The top cover over the rear bay of a low vehicle that drives under carts. Datum: the vehicle's middle, x across, y toward the rear end.
- It covers the frame from the joint with the next cover at y = 305 to the end at 700, and 498 mm across.
- M4 threads in the frame at (±234, 320) and (±158, 680). Nothing may stand up from the surface.
- Two guide rollers, 60 mm across, stand on 17 mm hexagon posts at (±189, 668). Their undersides are 20 mm above the frame. The cover must come off with the rollers in place.
- M10 threads for lifting eyes at (±133, 666) must stay in reach.
- A light sensor hangs beneath at (0, 610), looks up through an 18 mm eye, and is held at ±20 in x on M4 studs.
- 120 a year.

The rollers decide the shape: they overhang their posts, so a cover with closed holes would be trapped. Instead, two 23 mm slots run in from the end edge, wide enough for the posts' 19.6 mm corners. The cover lifts by 5 mm, slides toward the middle until its end edge is clear of the rollers, and then comes up.

It is laser cut from 3 mm S235 and powder coated. At that thickness there is still 12 mm under the rollers with the cover lifted.

It measures 498 × 394.5 mm, which leaves half of a 1 mm joint to the next cover. The four M4 holes are countersunk, so the screws lie flush.

Holes of 12 mm let lifting eyes through to their threads. The sensor looks through a 22 mm window, and two 4 mm holes take flush studs, so it comes away with the cover.

The part in build123d (millimetres):

```python
"""Rear deck. The origin is the vehicle's middle, but the rear end lies toward -y here: the brief's y with its sign changed. z = 0 is the underside."""

from build123d import *

HALF_W = 249
DECK_END = 700
DECK_SEAM = 305
WALL, SHEET, SEAM_GAP = 5, 3, 1
INNER = HALF_W - WALL
RAIL = 20
CROSS_BAR_Y = 680
SEAM_SCREW_X, SEAM_SCREW_OFF, END_SCREW_X = INNER - RAIL / 2, 15, 158
EYE_X, EYE_Y, EYE_HOLE = 133, 666, 12  # M10 for lifting eyes
CART_WINDOW_Y, CART_WINDOW = 610, 22
ROLLER_X = 189
ROLLER_Y = 668
POST_SLOT = 23
CART_SENSOR_SCREWS = 40
CLEAR = {3: 3.4, 4: 4.5, 5: 5.5, 6: 6.6, 8: 9, 10: 11, 12: 13}
SINK = 2.24
HANGING = (Align.CENTER, Align.CENTER, Align.MAX)


def pair(x, y=0):
    return [(-x, y), (x, y)]


def shifted(points, x, y):
    return [(u + x, v + y) for u, v in points]


def at(points, z=0):
    return [Pos(x, y, z) for x, y in points]


END_DECK_SCREWS = pair(SEAM_SCREW_X, -DECK_SEAM - SEAM_SCREW_OFF) + pair(END_SCREW_X, -CROSS_BAR_Y)
CART_SENSOR_FEET = pair(CART_SENSOR_SCREWS / 2)


def bore(d, depth, places):
    with Locations(*places):
        Cylinder(d / 2, depth, align=HANGING, mode=Mode.SUBTRACT)


def countersunk(m, depth, places):
    with Locations(*places):
        CounterSinkHole(CLEAR[m] / 2, SINK * m / 2, depth, 90)


window = True

with BuildPart() as deck:
    with BuildSketch():
        with Locations((0, -DECK_END)):
            RectangleRounded(2 * HALF_W, DECK_END - DECK_SEAM - SEAM_GAP / 2, 1, align=(Align.CENTER, Align.MIN))
        with Locations(*pair(ROLLER_X, -DECK_END)):  # it slides out past the roller posts
            SlotCenterToCenter(2 * (DECK_END - ROLLER_Y), POST_SLOT, rotation=90, mode=Mode.SUBTRACT)
    extrude(amount=SHEET)
    bore(EYE_HOLE, SHEET, at(pair(EYE_X, -EYE_Y), SHEET))
    countersunk(4, SHEET, at(END_DECK_SCREWS, SHEET))
    if window:
        bore(CART_WINDOW, SHEET, [Pos(0, -CART_WINDOW_Y, SHEET)])
        bore(4, SHEET, at(shifted(CART_SENSOR_FEET, 0, -CART_WINDOW_Y), SHEET))  # for the sensor's flush studs

result = deck.part
```
